One row of a mower's rear grille is parted to let the exhaust through, and this slat fills either side of the gap; we need 120 a year. From the slat's own middle, two upright ribs, each 4 mm thick with a 16 mm deep spine, stand 176 mm to either side, and their fingers support it along a line that falls 8 mm over 112 mm to the rear. A hot 38 mm tailpipe runs 276 mm to one side and needs at least 40 mm of air beside it, while the grille's edge lies 210 mm to the other. The next row is 52 mm lower; air must leave freely and rain must run off.

The slat is 420 mm wide, from the grille's edge to 47 mm short of the tailpipe's surface. Being symmetric about its middle, one shape serves both sides of the pipe.

It is 2 mm DC01, laser-cut and folded. The top face is 112 mm deep and falls 8 mm to the rear, so it lies flat on the ribs' fingers and sheds rain outward. The rear edge turns down 13 mm. That stiffens a long thin strip and still leaves 39 mm of open height above the next row. Both ends fold down too, 26 mm at the root and 13 mm at the tip, so the end beside the pipe is closed. Two notches 4.6 mm wide and 16.5 mm deep slip over the ribs' spines and locate the slat for welding.

The part in CadQuery (millimetres):

```python
"""Short slat."""

import math
import cadquery as cq

SKIN_T = 2
SKIN_R = 2
SLAT_DEPTH = 112
SLAT_HALF = 486
SLAT_FALL = 8
COMBS_Y, COMB_T, COMB_SPINE = (-452, -100, 100, 452), 4, 16
END_ROOT, END_TIP = 26, 13  # heights of the folded ends
GAP = 0.25  # open corners between the ends and the tip

SLOPE = math.atan2(SLAT_FALL, SLAT_DEPTH)
SIN, COS, TAN = math.sin(SLOPE), math.cos(SLOPE), math.tan(SLOPE)
OUTER_R = SKIN_R + SKIN_T


def on_slope(along, depth):
    """X and Z of a point at a distance from the root along the top face and a depth below it."""
    return -along * COS + depth * SIN, -along * SIN - depth * COS


def on_arc(centre, radius, degrees):
    a = math.radians(degrees)
    return centre[0] + radius * math.cos(a), centre[1] + radius * math.sin(a)


def slat(half, combs):
    """It falls toward its tip; the ends and the tip are folded down, and the root is notched for the combs."""
    # top sheet with the bend at the tip
    leg = OUTER_R * math.tan((math.pi / 2 - SLOPE) / 2)
    flat_end = math.hypot(SLAT_DEPTH, SLAT_FALL) - leg
    bend_z = -SLAT_FALL - leg
    centre = on_slope(flat_end, OUTER_R)
    middle = (270 + math.degrees(SLOPE)) / 2
    body = (
        cq.Workplane("XZ")
        .moveTo(*on_slope(0, 0))
        .lineTo(*on_slope(flat_end, 0))
        .threePointArc(on_arc(centre, OUTER_R, middle), (-SLAT_DEPTH, bend_z))
        .lineTo(-SLAT_DEPTH + SKIN_T, bend_z)
        .threePointArc(on_arc(centre, SKIN_R, middle), on_slope(flat_end, SKIN_T))
        .lineTo(*on_slope(0, SKIN_T))
        .close()
        .extrude(half - OUTER_R, both=True)
    )

    # tip flange
    tip_bottom = -SLAT_FALL - END_TIP
    tip = cq.Workplane("XY", origin=(-SLAT_DEPTH, 0, tip_bottom)).box(
        SKIN_T, 2 * (half - SKIN_T - GAP), bend_z - tip_bottom, centered=(False, True, False)
    )
    body = body.union(tip)

    # folded ends
    end_x = -SLAT_DEPTH + SKIN_T + GAP
    end_top = -OUTER_R / COS
    end_bottom = -END_ROOT - end_x * (END_ROOT - SLAT_FALL - END_TIP) / SLAT_DEPTH
    end = (
        cq.Workplane("XZ", origin=(0, half, 0))
        .polyline([(0, end_top), (end_x, end_top + end_x * TAN), (end_x, end_bottom), (0, -END_ROOT)])
        .close()
        .extrude(SKIN_T)
    )
    bend_start = OUTER_R * TAN
    centre = (half - OUTER_R, OUTER_R)
    bend = (
        cq.Workplane(cq.Plane(origin=(0, 0, 0), xDir=(0, 1, 0), normal=(-COS, 0, -SIN)))
        .workplane(offset=bend_start)
        .moveTo(half - OUTER_R, 0)
        .threePointArc(on_arc(centre, OUTER_R, -45), (half, OUTER_R))
        .lineTo(half - SKIN_T, OUTER_R)
        .threePointArc(on_arc(centre, SKIN_R, -45), (half - OUTER_R, SKIN_T))
        .close()
        .extrude(flat_end - bend_start)
    )
    for part in (end, bend):
        body = body.union(part).union(part.mirror("XZ"))

    # notches, square to the top face
    notch, inner, outer = COMB_T / 2 + 0.3, COMB_SPINE + 0.5, 5
    notches = (
        cq.Workplane(cq.Plane(origin=(0, 0, 0), xDir=(-COS, 0, -SIN), normal=(-SIN, 0, COS)))
        .pushPoints([((inner - outer) / 2 / COS, -y) for y in combs])
        .rect((inner + outer) / COS, 2 * notch)
        .extrude(SKIN_T + 0.5, both=True)
    )
    return body.cut(notches)


SHORT_SLAT_Y = sum(COMBS_Y[2:]) / 2

result = slat(SLAT_HALF - SHORT_SLAT_Y, [y - SHORT_SLAT_Y for y in COMBS_Y[2:]])
```
